Two identical legs, 600 a year, hold up the table of a hand shear that is anchored to a workshop floor with M12 anchors; each may see 5 kN downwards. The table's underside is 580 mm above the floor and takes two M12 bolts from below, 120 mm either side of the leg's centre line and 54 mm in from its outer face, on a flange 80 mm wide. Two tie rods join the legs, 211 mm either side of the centre line and 138 mm up, each with an M16 end, a 22 mm shoulder inside, and a 30 mm washer and nut outside.

A pattern that serves both ends is paid for by 600 castings a year, so the leg is sand cast in grey iron and symmetrical about its centre line.

It is an A-frame that spreads to 680 mm at the feet. The section is an open channel: a 26 mm web with a rim of about 16 mm, 62 mm deep at the foot and 80 mm at the top, where it meets the table's flange. The channel opens towards the other leg, so it draws from the mould without a core. A window and a floor arch take out metal from the middle of the web.

Top and feet are milled 580 mm apart. Flat seats cut under the top flange leave 22 mm for the bolts to clamp. The rod holes are 17 mm, spot-faced 2 mm deep on both sides, so shoulder and washer bear squarely on 22 mm of web. Each foot has one 14 mm anchor hole, outside the sloping rim where a spanner reaches it.

The part in CadQuery (millimetres):

```python
"""Leg."""

import cadquery as cq

DRAFT = 1.2  # on all castings
STOCK = 3  # on cast faces that are machined
TABLE_H = 760
TABLE_DEEP = 180
FLANGE_W, FLANGE_T = 83, 22
LEG_X = 3
LEG_H = TABLE_H - TABLE_DEEP
LEG_TOP, LEG_ANKLE, LEG_TOE, ARCH, ARCH_H = 181, 290, 340, 205, 98  # half widths, and the arch's height
WINDOW = ((172, 185), (110, 497))
LEG_WEB, LEG_RIM, FOOT_W, FOOT_T = 26, 16, 62, 17
ANCHOR = (317, 32)  # 14 mm holes for M12 floor anchors
LEG_BOLT = (120, 54)
ROD_Y = 211
ROD_Z = 138
SPOT = 2


def rounded(corners):
    """A sketch through corners (u, v) or (u, v, radius)."""
    points = [c[:2] for c in corners]
    sketch = cq.Sketch().polygon(points + points[:1])
    for c in corners:
        if len(c) > 2:
            corner = cq.selectors.NearestToPointSelector((*c[:2], 0))
            sketch = sketch.reset().vertices(corner).fillet(c[2])
    return sketch.reset()


def mirrored(half):
    return half + [(-c[0], *c[1:]) for c in reversed(half)]


def leg_casting():
    """Lies on its outer face: x across, y up, z towards the other leg."""
    deep, top = FLANGE_W - LEG_X, LEG_H - FLANGE_T - STOCK
    shoulder = LEG_TOP + (LEG_ANKLE - LEG_TOP) * (LEG_H - top) / (LEG_H - FOOT_T)
    outline = mirrored([(LEG_TOE, -STOCK), (LEG_TOE, FOOT_T, 3), (LEG_ANKLE, FOOT_T, 5), (LEG_TOP, LEG_H + STOCK)])
    hollow = mirrored([(LEG_ANKLE - LEG_RIM, FOOT_T + 1, 10), (shoulder - LEG_RIM, top + 1.5, 10)])
    window = mirrored([(*corner, 40) for corner in WINDOW])
    arch = mirrored([(ARCH, -20), (ARCH, ARCH_H, 50)])

    casting = cq.Workplane("XY").placeSketch(rounded(outline)).extrude(deep, taper=DRAFT)
    pocket = (
        cq.Workplane("XY", origin=(0, 0, deep))
        .placeSketch(rounded(hollow))
        .extrude(LEG_WEB - deep, taper=DRAFT)
        .faces("<Z")
        .edges()
        .fillet(6)
    )
    casting = casting.cut(pocket)
    for opening in (window, arch):
        casting = casting.cut(cq.Workplane("XY").placeSketch(rounded(opening)).extrude(deep, taper=-DRAFT))
    slope = cq.Plane(origin=(0, 0, FOOT_W), xDir=(1, 0, 0), normal=(0, FOOT_W - deep, LEG_H))
    return casting.cut(cq.Workplane(slope).rect(800, 1400).extrude(100))


LEG_SEATS = [[(x - 26, LEG_H - 60, 10), (x + 26, LEG_H - 60, 10), (x + 26, LEG_H - FLANGE_T, 10), (x - 26, LEG_H - FLANGE_T, 10)] for x in (-LEG_BOLT[0], LEG_BOLT[0])]

leg = leg_casting().intersect(cq.Workplane("XY").box(800, LEG_H, 100, centered=(True, False, False)))
for seat in LEG_SEATS:  # flat seats for the bolts' washers
    leg = leg.cut(cq.Workplane("XY", origin=(0, 0, LEG_WEB + 10)).placeSketch(rounded(seat)).extrude(60))

rods = [(-ROD_Y, ROD_Z), (ROD_Y, ROD_Z)]
for z, diameter, reach in ((0, 17, LEG_WEB), (0, 32, SPOT), (LEG_WEB, 26, SPOT)):
    leg = leg.cut(
        cq.Workplane("XY", origin=(0, 0, z)).pushPoints(rods).circle(diameter / 2).extrude(reach, both=True)
    )

for y, (x, z) in ((LEG_H, LEG_BOLT), (0, ANCHOR)):
    leg = leg.cut(
        cq.Workplane("XZ", origin=(0, y, 0)).pushPoints([(-x, z), (x, z)]).circle(14 / 2).extrude(30, both=True)
    )

result = leg
```
